Thirty-six small rollers per robot let its wheels slide diagonally. Each has a hard inside, which is this part, under a soft tread that is bonded on. That makes 72,000 a year.

- Turns freely on a fixed steel pin, 2.5 mm across.
- Stands between two flat faces 37.7 mm apart, square to the pin, and rubs on them under side thrust.
- The finished roller may be 15.4 mm thick in the middle and 11.2 mm at 17 mm from it; the tread needs at least 1 mm everywhere.
- The tread covers the middle 34.5 mm and must not creep off either end.
- Carries up to 66 N across the pin, at low speed, indoors.

PA6 slides well on steel, so the core runs straight on the pin and its ends take the thrust without washers. At 72,000 a year it is moulded.

It is 37 mm long, which leaves 0.35 mm of play at each end.

The outside is thickest in the middle, 9.2 mm, and tapers to 8.4 mm at the ends. That shape releases from a mould parted at the middle, and it keeps the tread from sliding off either way. It also leaves the tread 3.1 mm of thickness in the middle and 1.4 mm at its ends.

The bore is formed by two core pins that meet halfway. It measures 2.7 mm there, 0.2 mm over the pin, and opens by 0.6° a side toward the ends, so the roller rocks on its middle: as the wheel turns, the load travels from one end of the roller to the other, and the roller tips by up to 0.6° and runs on the loaded half of the bore. A small chamfer at each mouth guides the pin in.

CAD program (build123d, mm):

```python
"""Roller core. Thickest in the middle, which locks the tread on."""

from math import radians, tan
from build123d import *

CORE_L, CORE_END_R = 37, 4.2
CORE_MID_R, CORE_BORE = 4.6, 2.7
DRAFT, BORE_DRAFT = 1, 0.6


def lean(height, draft=DRAFT):
    return height * tan(radians(draft))


with BuildPart() as core:
    with BuildSketch(Plane.XZ):
        mouth = CORE_BORE / 2 + lean(CORE_L / 2, BORE_DRAFT)
        half = [(CORE_END_R, CORE_L / 2), (mouth + 0.2, CORE_L / 2), (mouth, CORE_L / 2 - 0.2)]
        Polygon((CORE_MID_R, 0), *half, (CORE_BORE / 2, 0), *[(r, -z) for r, z in reversed(half)], align=None)
    revolve()

result = core.part
```
